Bottom closure and mount of a sealed outdoor pan-tilt camera. Datum: the camera shell's lower rim.

- Shell: 129 mm outside, 113 mm bore with a 0.5 mm chamfer; foam gasket between, in a recess of the shell's rim, 126.4 mm across and 1 mm deep; M3 threads on a 121 mm circle, four at 90°.
- Mounting surface 26 mm below datum; four M6 bolts come up through it on a 96 mm circle, midway between the shell's threads.
- Inside, on a face 2 mm above datum: a ring-shaped circuit board, 106 mm outside, on 4 mm spacers and three M3 screws, 86 mm circle; a slip ring on two M3 screws, 21 mm circle, concentric with the shell. One board screw and both slip ring screws are in line with shell threads.
- The camera must breathe through a 10 mm stick-on membrane, out of direct spray.
- No other path for water.
- Load: 3 kg, centre 110 mm above the mounting surface, 5 g bumps.
- 20 a year.

Nearly every feature is round and concentric, so I turn the foot from 6061 bar, then drill, tap and anodise it.

A 129 mm disc, 11 mm thick, closes the shell, and a 2 mm spigot of 112.9 mm centres it. Below, a neck of 114 mm outside and 80 mm inside fills the 15 mm to the mounting surface. Its 17 mm wall takes M6 threads 16 mm deep, and the M3 heads on the 121 mm circle just clear its outside.

The spigot's chamfer is only 0.2 mm. The gasket's recess takes 1 mm of the spigot's height and the bore's chamfer 0.5 mm, so a 0.5 mm chamfer here would leave no straight guide in the bore; 0.2 mm leaves 0.3 mm of guide.

All tapped holes are blind, so none leads water in. The vent is a 3 mm hole down from the inner face that meets a cross hole in the neck, under the disc's overhang. The membrane covers its upper end.

A 5 g bump gives 150 N x 110 mm = 16.5 N m, or about 170 N on the worst-placed bolt.

CAD program (build123d, mm):

```python
"""Camera foot, the way up it is fitted. The datum, the shell's lower rim, is at z = -1."""

import math
from build123d import *

def polar(radius, angle):
    return (radius * math.cos(math.radians(angle)), radius * math.sin(math.radians(angle)))


def ring(diameter, count, start=0):
    return [polar(diameter / 2, start + k * 360 / count) for k in range(count)]


def tan(angle):
    return math.tan(math.radians(angle))


PITCH = {2.5: 0.45, 3: 0.5, 4: 0.7, 5: 0.8, 6: 1, 8: 1.25, 10: 1.5, 12: 1.75, 16: 2}
TAP_DRILL = {2.5: 2.05, 3: 2.5, 4: 3.3, 5: 4.2, 6: 5, 8: 6.8, 10: 8.5}
CLEAR = {2.5: 2.9, 3: 3.4, 4: 4.5, 5: 5.5, 6: 6.6, 8: 9, 10: 11}
EDGE = 0.5
SMALL_EDGE = 0.2  # on the spigot, which keeps 0.3 of straight guide in the shell's bore
SHEET = 3
SEAM = 1
DECK_TOP = 492
PLATE_TOP = DECK_TOP + SHEET
CASE = (304, 390, 165)
DAMPER_H = 6
CASE_Z = PLATE_TOP + DAMPER_H
CASE_TOP = CASE_Z + CASE[2]
CAMERA_Z = 696
BASE_D = 129
FOOT_T = 11
NECK_D = 114
NECK_BORE = 80
NECK_THREAD = 16
VENT_D = 3
VENT_R = 50
VENT_ANGLE = 110
VENT_Z = -18
FOOT_Z, NECK_Z = -SEAM - FOOT_T, CASE_TOP + SHEET - CAMERA_Z
CAMERA_BOLTS = ring(96, 4, 45)
FOOT_SCREWS = ring(121, 4)
BASE_ROOM_D = 113
FOOT_SPIGOT = 2
BOARD_THREAD = 8
CAMERA_BOARD_SCREWS = ring(86, 3, 90)
SLIP_RING_SCREWS = ring(21, 2, 90)


def level(z):
    return Plane.XY.offset(z)


def under(z):
    """The plane of a face that looks down; x and y read as from above, with y turned round."""
    return Plane((0, 0, z), x_dir=(1, 0, 0), z_dir=(0, 0, -1))


def outline(points, plane=Plane.XZ):
    with BuildSketch(plane) as sketch:
        Polygon(*points, align=None)
    return sketch.sketch


def discs(plane, spots, d):
    with BuildSketch(plane) as sketch:
        with Locations(*spots):
            Circle(d / 2)
    return sketch.sketch


def holes(plane, spots, d, depth):
    extrude(discs(plane, spots, d), -depth, dir=plane.z_dir, mode=Mode.SUBTRACT)


def drill_depth(size, thread):
    return thread + 3 * PITCH[size]


def tapped(plane, spots, size, thread):
    """Blind tapped holes: the thread, and under it the core hole with the drill's point."""
    core, deep = TAP_DRILL[size] / 2, drill_depth(size, thread)
    cut = Solid.revolve(outline([(0, 0), (size / 2, 0), (size / 2, -thread), (core, -thread), (core, -deep), (0, -deep - core * tan(31))]).face(), 360, Axis.Z)
    add([plane.location * Pos(*spot) * cut for spot in spots], mode=Mode.SUBTRACT)


CENTRE = [(0, 0)]
FOOT_TOP = FOOT_SPIGOT - SEAM
NECK_PROFILE = [(NECK_D / 2 - EDGE, NECK_Z), (NECK_D / 2, NECK_Z + EDGE), (NECK_D / 2, FOOT_Z)]
FOOT_PROFILE = [(BASE_D / 2 - EDGE, FOOT_Z), (BASE_D / 2, FOOT_Z + EDGE), (BASE_D / 2, -SEAM), (BASE_ROOM_D / 2 - 0.05, -SEAM),
                (BASE_ROOM_D / 2 - 0.05, FOOT_TOP - SMALL_EDGE), (BASE_ROOM_D / 2 - 0.05 - SMALL_EDGE, FOOT_TOP)]
VENT_AT, VENT_WAY = polar(VENT_R, VENT_ANGLE), Plane((*polar(NECK_D / 2, VENT_ANGLE), VENT_Z), z_dir=(*polar(1, VENT_ANGLE), 0))

top = level(FOOT_TOP)
with BuildPart() as part:
    revolve(outline([(0, FOOT_Z), (NECK_BORE / 2, FOOT_Z), (NECK_BORE / 2, NECK_Z), *NECK_PROFILE, *FOOT_PROFILE, (0, FOOT_TOP)]), Axis.Z)
    tapped(under(NECK_Z), CAMERA_BOLTS, 6, NECK_THREAD)
    holes(top, FOOT_SCREWS, CLEAR[3], FOOT_TOP - FOOT_Z)
    tapped(top, CAMERA_BOARD_SCREWS + SLIP_RING_SCREWS, 3, BOARD_THREAD)
    holes(top, [VENT_AT], VENT_D, FOOT_TOP - VENT_Z)
    holes(VENT_WAY, CENTRE, VENT_D, NECK_D / 2 - NECK_BORE / 2 + 1)

result = part.part
```
